Job: a true seat for the gantry's guide rails on a welded frame that won't be flat. There is one on each side of the laser cutter, 600 a year.

Each lies on a 40 mm wide steel tube with its top 800 mm above the floor. The rail's base must be at 808 mm, and both sides level with each other, or the gantry binds.

Lengthwise positions are from the rail's middle. The rail is size 15, 15 mm wide and 1,000 long, with 17 M4 screws at 60 mm pitch that reach 6.3 mm below its base. Beyond each end stands a buffer stop, 36 long and 20 wide, centred at 519 mm, with two M4 screws 24 mm apart that reach 6 mm down.

If the gantry runs into its stops, each takes an estimated 830 N along the rail, 32 mm above the seat.

Welding distorts a frame, so the rail can't lie on the tube itself. This bed is a strip of S235 that starts as thicker flat bar, is welded on, and only then milled to 8 mm. Both beds are milled and tapped in one set-up, which makes them level with each other whatever the frame did.

It is 25 mm wide, enough for the 20 mm stops, and leaves room on the 40 mm tube for a weld along each side. At 1,080 mm it runs under the rail and both stops, so all of them share one milled face.

There are 21 tapped M4 holes: 17 for the rail and two for each stop. The 8 mm thickness takes the full 6.3 mm of screw, which never reaches the tube below.

A hit on a stop tries to tip it over its edge. The farther screw then carries about 830 x 32 / 30 = 890 N, which six millimetres of thread in steel hold easily.

CAD program (OpenSCAD, mm):

```openscad
// Rail bed. Its underside, z = 0, lies on the tube, 800 mm above the floor; y runs along the rail from its middle.

$fn = 96;

SIDES = [-1, 1];
Y_TRAVEL = 900;
RAIL_PITCH = 60;
Y_RAIL_L = 1000;
RAIL_BED_L = 1080;
RAIL_BED_W = 25;
RAIL_BED_T = 8;
CARRIAGE_L = 80;
OVERTRAVEL = 8;
BUFFER_L = 15;
END_STOP_T = 12;
END_STOP_SCREWS = [[-12, 0], [12, 0]];
Y_END_STOP = (Y_TRAVEL + CARRIAGE_L + END_STOP_T) / 2 + OVERTRAVEL + BUFFER_L;
eps = 0.01;

function row(pitch, count) = [for (k = [0 : count - 1]) (k - (count - 1) / 2) * pitch];

function rail_holes(length) = row(RAIL_PITCH, floor(length / RAIL_PITCH) + 1);

// The tapped holes along a rail's bed: the rail's own, and those of both end stops.
function guide_holes(length, end_stop) = concat(
    rail_holes(length),
    [for (side = SIDES, screw = END_STOP_SCREWS) side * end_stop + screw[0]]
);

module rail_bed() {
    difference() {
        translate([-RAIL_BED_W / 2, -RAIL_BED_L / 2, 0])
            cube([RAIL_BED_W, RAIL_BED_L, RAIL_BED_T]);

        // M4 for a size 15 rail and its end stops
        for (y = guide_holes(Y_RAIL_L, Y_END_STOP))
            translate([0, y, -eps])
                cylinder(d = 4, h = RAIL_BED_T + 2 * eps);
    }
}

rail_bed();
```
